Two flat cables cross a robot's shoulder by rolling between a fixed drum and a wall that turns with the arm. This part is that wall. Height 0 is the top of the drum's fixed Ø86 flange, on which the inner turns stand.

- Drum Ø72.4. Above height 18 a Ø90 reducer fills the middle.
- The arm's chamber is Ø107 with its ceiling at 36. Three Ø3.4 holes pierce the ceiling on Ø99, at 60°, 180° and 300° from the arm's direction.
- Below, a fixed recess Ø109 has its floor at −1.5.
- Cables: 0.9 × 13.5 mm on edge, each with a Ø2 tube reaching height 15.7. Toward the arm they turn upward side by side, middles 7.5 mm off the centre line, in ready-formed bends of 14.2 mm radius. They leave through the chamber wall between heights 22 and 36.
- The cables are laid in by hand, from above, before the reducer is fitted.
- The joint swings ±132°; 24 cups a year.

Thin walls, a curved cradle and an inner guard in one piece suit sintered PA12, which needs no tool for 24 a year. Tumbling smooths it for the cables.

The cup is Ø106.4, so it slips into the chamber with 0.3 mm all round; its 1.2 mm wall leaves Ø104 for the cables. The 1 mm floor lies level with the drum's flange and runs 0.5 mm above the fixed recess.

Where the cables turn up, a curved keeper stands 3 mm inside the wall. It stops the rolling loop from catching the outgoing bends. Between keeper and wall sits a cradle with two scoops of 21.45 mm radius: the bend, half the cable's width and 0.5 mm of play. Above height 16 the wall opens in a 42 mm gate.

Three 7 mm square bosses take tapping screws from above. They hang only 12 mm down from the ceiling, so they stay 8 mm clear of the tubes.

The part in FreeCAD (millimetres):

```python
"""Loop cup. The ribbons are laid in it in full view. Their turns drop in behind the keeper and onto the cradle, and they leave through the gate.
Here z = 0 is the floor's underside, at height -1 of the brief, and +X points toward the arm."""

import math
import FreeCAD as App
import Part
from FreeCAD import Vector


def ring(pcd, count, start=0.0, at=(0, 0)):
    """Evenly spaced places on a bolt circle."""
    turns = [math.radians(start + 360 * k / count) for k in range(count)]
    return [(at[0] + pcd / 2 * math.cos(t), at[1] + pcd / 2 * math.sin(t)) for t in turns]


AXIS = [(0, 0)]
INNER_Z = 315
RIBBON_W = 13.5
TUBE_EDGE = 7.9
TUBE_BEND = 6.3
# where a ribbon runs upward from its loop, of its middle line: how far aside it runs upright, and its radius
TUBE_INSIDE_SPREAD, TUBE_INSIDE_BEND = 7.5, TUBE_BEND + TUBE_EDGE
CRADLE_W, CRADLE_H, CRADLE_PLAY = 24, 14, 0.5  # the gusset under a pair of upward turns
COLUMN_TOP = 279
CAP_H = 35
CUP_D, CUP_WALL, CUP_FLOOR, CUP_BORE = 106.4, 1.2, 1, 91  # the ribbons' cup, which turns with the inner link
CUP_SCREWS, CUP_BOSS, CUP_BOSS_H, CUP_PILOT = ring(99, 3, 60), 7, 12, 2.4
CUP_GATE, CUP_SILL, KEEPER_R, KEEPER_ANGLE = 42, 17, 48.4, 28
CHAMBER_TOP = 35
CAP_TOP = COLUMN_TOP + CAP_H
CUP_Z = CAP_TOP - CUP_FLOOR - INNER_Z


def drill(shape, spots, d, z0, z1):
    """Plain holes between two heights."""
    for x, y in spots:
        shape = shape.cut(Part.makeCylinder(d / 2, z1 - z0, Vector(x, y, z0)))
    return shape


def arc_slot(r, middle, half_angle, width):
    def polar(radius, angle):
        t = math.radians(angle)
        return Vector(radius * math.cos(t), radius * math.sin(t), 0)

    low, high = middle - half_angle, middle + half_angle
    inner, outer = r - width / 2, r + width / 2
    low_tip = polar(r, low) + polar(width / 2, low - 90)
    high_tip = polar(r, high) + polar(width / 2, high + 90)
    arcs = [
        Part.Arc(polar(outer, low), polar(outer, middle), polar(outer, high)),
        Part.Arc(polar(outer, high), high_tip, polar(inner, high)),
        Part.Arc(polar(inner, high), polar(inner, middle), polar(inner, low)),
        Part.Arc(polar(inner, low), low_tip, polar(outer, low)),
    ]
    return Part.Face(Part.Wire([arc.toShape() for arc in arcs]))


def in_ring(profile, bore, d):
    """What an upright profile, seen along x, takes in of a ring on the +x side."""
    part = profile.extrude(Vector(d / 2, 0, 0))
    part = part.common(Part.makeCylinder(d / 2, 2 * d, Vector(0, 0, -d)))
    return part.cut(Part.makeCylinder(bore / 2, 2 * d, Vector(0, 0, -d)))


def cradle():
    """The gusset on which two ribbons turn upward side by side, from their lower edges up."""
    outer_edge = TUBE_INSIDE_BEND + RIBBON_W / 2
    w = CRADLE_W / 2
    profile = Part.Face(Part.makePolygon([
        Vector(0, -w, 0), Vector(0, w, 0), Vector(0, w, CRADLE_H), Vector(0, -w, CRADLE_H), Vector(0, -w, 0)]))
    for side in (1, -1):
        centre = Vector(0, side * (TUBE_INSIDE_SPREAD + TUBE_INSIDE_BEND), outer_edge)
        circle = Part.makeCircle(outer_edge + CRADLE_PLAY, centre, Vector(1, 0, 0))
        profile = profile.cut(Part.Face(Part.Wire([circle])))
    return profile.Faces[0]


def boss(x, y, z):
    block = Part.makeBox(CUP_BOSS, CUP_BOSS, CUP_BOSS_H, Vector(-CUP_BOSS / 2, -CUP_BOSS / 2, 0))
    upright = [e for e in block.Edges if e.BoundBox.ZLength > CUP_BOSS_H / 2]
    block = block.makeFillet(1, upright)
    turn = App.Rotation(Vector(0, 0, 1), math.degrees(math.atan2(y, x)))
    return block.transformed(App.Placement(Vector(x, y, z), turn).toMatrix())


top = CHAMBER_TOP - CUP_Z
part = Part.makeCylinder(CUP_D / 2, top)
part = drill(part, AXIS, CUP_D - 2 * CUP_WALL, CUP_FLOOR, top)
part = drill(part, AXIS, CUP_BORE, 0, CUP_FLOOR)
part = part.cut(Part.makeBox(CUP_D, CUP_GATE, top - CUP_SILL, Vector(0, -CUP_GATE / 2, CUP_SILL)))

keeper = arc_slot(KEEPER_R, 0, KEEPER_ANGLE, CUP_WALL).extrude(Vector(0, 0, CUP_SILL - CUP_FLOOR))
part = part.fuse(keeper.translated(Vector(0, 0, CUP_FLOOR)))
part = part.fuse(in_ring(cradle().translated(Vector(0, 0, CUP_FLOOR)), 2 * KEEPER_R, CUP_D - CUP_WALL))
part = part.fuse([boss(x, y, top - CUP_BOSS_H) for x, y in CUP_SCREWS]).removeSplitter()
part = drill(part, CUP_SCREWS, CUP_PILOT, top - CUP_BOSS_H, top)

result = part
Part.show(result)
```
